The tilting handle console of a floor scrubber is locked by two round pins, 11.5 mm in diameter, that a spring between them pushes out sideways into steel plates; this part guides pins and spring and limits their stroke. Measured from the machine's centre line, it sits in 14.9 mm holes in the console's 5 mm plastic side walls, whose outer faces are at 112 mm, and the steel plates begin at 145 mm on each side. A 6 mm thumb pin points down from each lock pin and must travel from 48 mm inwards to 40; a shove on the handles puts 151 N on each lock pin, fore and aft, at 147.5 mm. At each end of the console's tilt, the tube's right end also stops against an 8 mm dowel that juts from the right-hand plate in to 140 mm; this dowel can take the whole shove, 302 N. Splashes get in, and 2,000 are needed a year.

Both pins and the spring share one axis, so a single tube right across the console keeps them in line. I saw it from stainless 304 tube, 15 x 1.5 mm: the 12 mm bore gives the pins 0.5 mm of play, and the outside is a light press fit in the 14.9 mm holes.

It is 286 mm long and ends 2 mm short of each steel plate. That supports the pins almost up to the plates, and the plates keep the tube from walking out. Its right end laps the dowels by 3 mm, so it must not be cut shorter.

Two slots, 6.2 x 14.2 mm and centred 44 mm from the middle, are milled through the lower wall only. Their ends stop the thumb pins after 8 mm, both ways.

The shove bends the tube where it leaves the console: 151 N x 35.5 mm on a section modulus of 196 mm³ is 27 MPa. It bends fore and aft, so the slots underneath lie near the neutral axis. Against a dowel, the whole shove can land on the right end: 302 N x 31 mm is 48 MPa, still far below the 200 MPa or so at which 304 yields.

The model, in OpenSCAD:

```openscad
// Guide tube. The thumb pins run in its two slots, which stop them both ways; the lock plates keep it from walking out of the console.
// It lies along z, with 0 on the machine's centre line; +Y points down.

$fn = 96;

BAY_Y = 150;
PLATE = 5;
THUMB_Y = 48;
LOCK_STROKE = 8;
LOCK_Y = BAY_Y - PLATE;

// outside, wall, length
d = 15;
wall = 1.5;
length = 2 * LOCK_Y - 4;

slot_width = 6.2;

module tube() {
    linear_extrude(length, center = true)
        difference() {
            circle(d = d);
            circle(d = d - 2 * wall);
        }
}

module slots() {
    for (s = [-1, 1])
        translate([0, 0, s * (THUMB_Y - LOCK_STROKE / 2)])
            hull()
                for (end = [-1, 1])
                    translate([0, 0, end * LOCK_STROKE / 2])
                        rotate([-90, 0, 0])
                            cylinder(d = slot_width, h = 10);
}

difference() {
    tube();
    slots();
}
```
